- Purpose: carries a field rover's wheel on its gearmotor's shaft and drives it.
- Datum: the gearbox's face, measured outward along the shaft.
- Shaft: 4 mm, ending at 12.5 mm, with a flat 1.5 mm from its axis from 3 mm outward.
- Two screw heads, 5.7 mm across, stand up to 3.65 mm at 8.5 mm from the axis. They don't turn.
- Wheel: a socket for a 12 mm hexagon, 5 mm deep, whose floor lies at 24 mm. An M4 screw comes through the floor and reaches 7.2 mm inward.
- Load: 0.8 N m both ways, and 30 N across the axis at 24 mm (27 N from the ground with a rear wheel at its buffer, and 13 N from the drive at right angles to it); in turns also 12 N along the axis, at a radius of 63 mm.
- Wheel and hub must come off separately, with hand tools, in a dusty field.
- Six are needed.

The wheel asks for a 12 mm hexagon, so I start from 12 mm hexagon bar in 6061 aluminium and leave its last 5 mm as it is. The other 15 mm are turned to 11.8 mm. The piece is 20 mm long and starts 4 mm from the gearbox, which clears the fixed screw heads by 0.35 mm.

One axial hole does two jobs. The inner end is reamed to 4 mm for the shaft, which enters 8.5 mm; the outer end is tapped M4 for the wheel screw. Their ends stay 4.3 mm apart.

At the shaft's surface 0.8 N m is 400 N, too much to leave to friction. One M3 set screw bears on the flat, and a second, 120 degrees round, on the round side. Both sit 4.5 mm from the inner end, in 3.9 mm of wall. The hexagon's outer corners are chamfered to lead the wheel on.

The model, in CadQuery:

```python
"""Hub. The origin is on the axis at the inner end, 4 mm outward from the gearbox's face, and +z points outward."""

import math

import cadquery as cq

HUB_FLATS, HUB_L, HUB_HEX_L, HUB_D = 12, 20, 5, 11.8  # 12 mm hexagon wheel seat
HUB_SET_Z, HUB_SET_ANGLES = 4.5, (0, 120)  # one set screw on the flat and one on the round
MOTOR_SHAFT = 4

seat = cq.Workplane("XY", origin=(0, 0, HUB_L - HUB_HEX_L))
hexagon = (
    seat.polygon(6, HUB_FLATS / math.cos(math.pi / 6))
    .extrude(HUB_HEX_L)
    .intersect(seat.circle((HUB_FLATS + 3) / 2).extrude(HUB_HEX_L).faces(">Z").edges().chamfer(2))
)

hub = (
    cq.Workplane("XY")
    .circle(HUB_D / 2)
    .extrude(HUB_L - HUB_HEX_L)
    .faces("<Z")
    .edges()
    .chamfer(0.5)
    .union(hexagon)
    .faces(">Z")
    .workplane()
    .hole(MOTOR_SHAFT)
    .faces("<Z")
    .edges(cq.selectors.RadiusNthSelector(0))
    .chamfer(0.3)
)

set_screw = cq.Workplane("YZ", origin=(0, 0, HUB_SET_Z)).circle(3 / 2).extrude(-HUB_D / 2)
for angle in HUB_SET_ANGLES:
    hub = hub.cut(set_screw.rotate((0, 0, 0), (0, 0, 1), angle))

result = hub
```
